Design the rear enclosure of a mains wall switch. Datum: wall face z = 0, centre of the box, y up, room side positive; mm.

- It enters a box 57 x 89 inside, at most 20 deep. The box's screw lugs, 32 wide at top and bottom centre, leave 75 between them.
- A frame closes it at z = 0. Four 2.2 mm screws at (±20.1, ±36.8) reach z = -4.5.
- A board 41 x 64 has its back face at z = -1.1 and must be held against a 50 N push backward. Its sides are notched from y = -12.5 to 18.5, in to x = ±18.65. Two insulating baffles, 1.5 thick at x = ±19.6, pass there and reach z = -16.1, between the live parts and the side walls.
- Parts reach z = -16.1 between y = -20 and 22.
- Six terminals, at 5.08 pitch about x = 0, take 12 AWG wires from behind at y = 26.1. Their screws face up at z = -6.6.
- About 2 W of heat must leave.
- It must insulate and resist fire. 50,000 a year.

Live parts inside call for flame-retardant polycarbonate, injection moulded with its mouth as parting face.

The deep bay follows from the parts: 16.1 + 0.4 gap + 1.5 floor = 18 mm. Both ends step forward and leave room for wires. The body is 45 wide and 70 high; only the corner lugs, 79.2 over both, run past the box's own lugs, with 35.4 clear between them. They take the screws in 1.8 mm pilots, 5.3 deep. The deeper lower lugs are cored from behind against sink.

Eight ledges on the side walls carry the board outside its notches.

Six slots a side let heat out. They wrap round the back edge, so the mould forms them without slides. The wire holes taper from 4.4 to 3.6 to lead the wire in, and open along the same pull. Only the six 4 mm screwdriver holes in the top end need a slide.

The part in FreeCAD (millimetres):

```python
"""Housing."""

import FreeCAD as App
import Part
from FreeCAD import Vector
from math import radians, tan

DRAFT = 1
RIB = 1
BODY_W, BODY_H, WALL = 45, 70, 1.5  # within the 45 x 70 of a single-gang device
LUG_H, EDGE_R = 79.2, 1  # the corner lugs need a moulded box, about 57 x 89 inside
BAY_TOP, BAY_BOTTOM, BAY_DEEP = 29.4, -22.6, 18
TOP_STEP, BOTTOM_STEP = 6.6, 12.9
HOOD_BOTTOM, HOOD_DEEP = -30.2, 15.9
HOOD_W, LUG_GAP = 41, 35.4
VENTS, VENT_PITCH, VENT_W, VENT_Y, VENT_FROM, FLUTE = 6, 4.7, 1.6, 3, 11.8, 0.4
VENT_WRAP = 4.2  # ends outside the power board's copper
SCREW_X = 20.1
SCREW_Y = 36.8
PILOT_D = 1.8
PILOT_DEEP = 5.3
WIRE_D, FUNNEL_D, DRIVER_D, POCKET_W, POCKET_Y = 3.6, 4.4, 4, 36, 23.6  # wires enter from behind, the screwdriver from above
LEDGE_X, LEDGE_Y = 19.2, (29.5, 20.5, -14.5, -29.5)  # under the power board
POWER_Z = -1.1
POLES = 6
POLE_PITCH = 5.08
TERMINAL_Y = 28.4
POLE_X = [(i - (POLES - 1) / 2) * POLE_PITCH for i in range(POLES)]
WIRE_Y = -2.3
CLAMP_Z = 5.5


def corners(x, y):
    return [(i * x, j * y) for i in (-1, 1) for j in (-1, 1)]


def block(w, h, r, z0, z1, x=0, y=0, draft=DRAFT, edge=0):
    """A block with corners of radius r that narrows from z0 to z1, where its edge may be rounded."""
    shrink = abs(z1 - z0) * tan(radians(draft))
    r = max(r, shrink + 0.002)  # the corners stay round up to z1
    a, b = w / 2 - r, h / 2 - r
    (low, low_r), (high, high_r) = sorted([(z0, r), (z1, r - shrink)])

    along = [
        Vector(x - a - low_r, y - b, low),
        Vector(x + a + low_r, y - b, low),
        Vector(x + a + high_r, y - b, high),
        Vector(x - a - high_r, y - b, high),
    ]
    across = [
        Vector(x - a, y - b - low_r, low),
        Vector(x - a, y + b + low_r, low),
        Vector(x - a, y + b + high_r, high),
        Vector(x - a, y - b - high_r, high),
    ]
    part = Part.Face(Part.makePolygon(along + along[:1])).extrude(Vector(0, 2 * b, 0))
    others = [Part.Face(Part.makePolygon(across + across[:1])).extrude(Vector(2 * a, 0, 0))]
    up = Vector(0, 0, 1)
    for k, (i, j) in enumerate([(1, 1), (-1, 1), (-1, -1), (1, -1)]):
        centre = Vector(x + i * a, y + j * b, low)
        others.append(Part.makeCone(low_r, high_r, high - low, centre, up, 90).rotated(centre, up, 90 * k))
    part = part.multiFuse(others).removeSplitter().Solids[0]

    if edge:
        rim = [e for e in part.Edges if all(abs(v.Z - z1) < 1e-5 for v in e.Vertexes)]
        part = part.makeFillet(edge, rim)
    return part


def post(d, z0, z1):
    """A round post that narrows from z0 to z1, where it is d across."""
    height = z1 - z0
    return Part.makeCone(d / 2 + height * tan(radians(DRAFT)), d / 2, height, Vector(0, 0, z0))


def housing_form(inset=0):
    """The stepped body; with an inset, the room inside it."""
    end, edge = (BODY_H / 2, 0.4) if inset else (LUG_H / 2, EDGE_R)
    steps = [(BODY_W, 0, end, TOP_STEP), (BODY_W, -end, 0, BOTTOM_STEP), (BODY_W, BAY_BOTTOM, BAY_TOP, BAY_DEEP), (HOOD_W, HOOD_BOTTOM, BODY_H / 2, HOOD_DEEP)]
    blocks = []
    for w, y0, y1, deep in steps:
        blocks.append(block(w - 2 * inset, y1 - y0 - 2 * inset, edge + 0.4, 0, inset - deep, y=(y0 + y1) / 2, edge=edge))
    form = blocks[0].multiFuse(blocks[1:]).removeSplitter()
    form = form.cut(block(POCKET_W + 2 * inset, 10, 0.5 + inset, inset - HOOD_DEEP, -BAY_DEEP, y=POCKET_Y - inset + 5, draft=-DRAFT))  # round the wire holes
    if not inset:  # clear of the box's screw lugs
        for y in (-1, 1):
            form = form.cut(block(LUG_GAP, 10, 0.5, 0, -BAY_DEEP, y=y * (BODY_H / 2 + 5), draft=-DRAFT))
    return form


def housing_room():
    room = housing_form(WALL)
    for x, y in [(side * (LEDGE_X + WALL), y) for side in (-1, 1) for y in LEDGE_Y]:  # ledges
        room = room.cut(block(2 * WALL, RIB + 0.3, 0.2, -BAY_DEEP, POWER_Z, x, y, draft=DRAFT / 2))
    return room


vents = [VENT_Y + (i - (VENTS - 1) / 2) * VENT_PITCH for i in range(VENTS)]
housing = housing_form().cut(housing_room())
for y in vents:
    for x in (-BODY_W / 2, BODY_W / 2):
        housing = housing.cut(block(2 * VENT_WRAP, VENT_W + 0.1, 0.1, -BAY_DEEP, -VENT_FROM, x, y))
    flute_w, flute_h = BODY_W - VENT_WRAP, VENT_W - 0.1
    housing = housing.cut(Part.makeBox(flute_w, flute_h, FLUTE, Vector(-flute_w / 2, y - flute_h / 2, -BAY_DEEP)))
for x, y in corners(SCREW_X, SCREW_Y):
    floor = TOP_STEP if y > 0 else BOTTOM_STEP
    housing = housing.cut(Part.makeCylinder(PILOT_D / 2, PILOT_DEEP, Vector(x, y, -PILOT_DEEP)))
    if floor > PILOT_DEEP + 2 * WALL:  # cored from behind
        housing = housing.cut(post(2.2, -floor, -PILOT_DEEP - WALL).translated(Vector(x, y, 0)))
for x in POLE_X:
    funnel = Part.makeCone(FUNNEL_D / 2, WIRE_D / 2, WALL, Vector(x, TERMINAL_Y + WIRE_Y, -HOOD_DEEP))
    housing = housing.cut(funnel)
for x in POLE_X:
    driver = Part.makeCylinder(DRIVER_D / 2, 2 * WALL, Vector(x, BODY_H / 2 - 1.5 * WALL, POWER_Z - CLAMP_Z), Vector(0, 1, 0))
    housing = housing.cut(driver)

result = housing.removeSplitter()
Part.show(result)
```
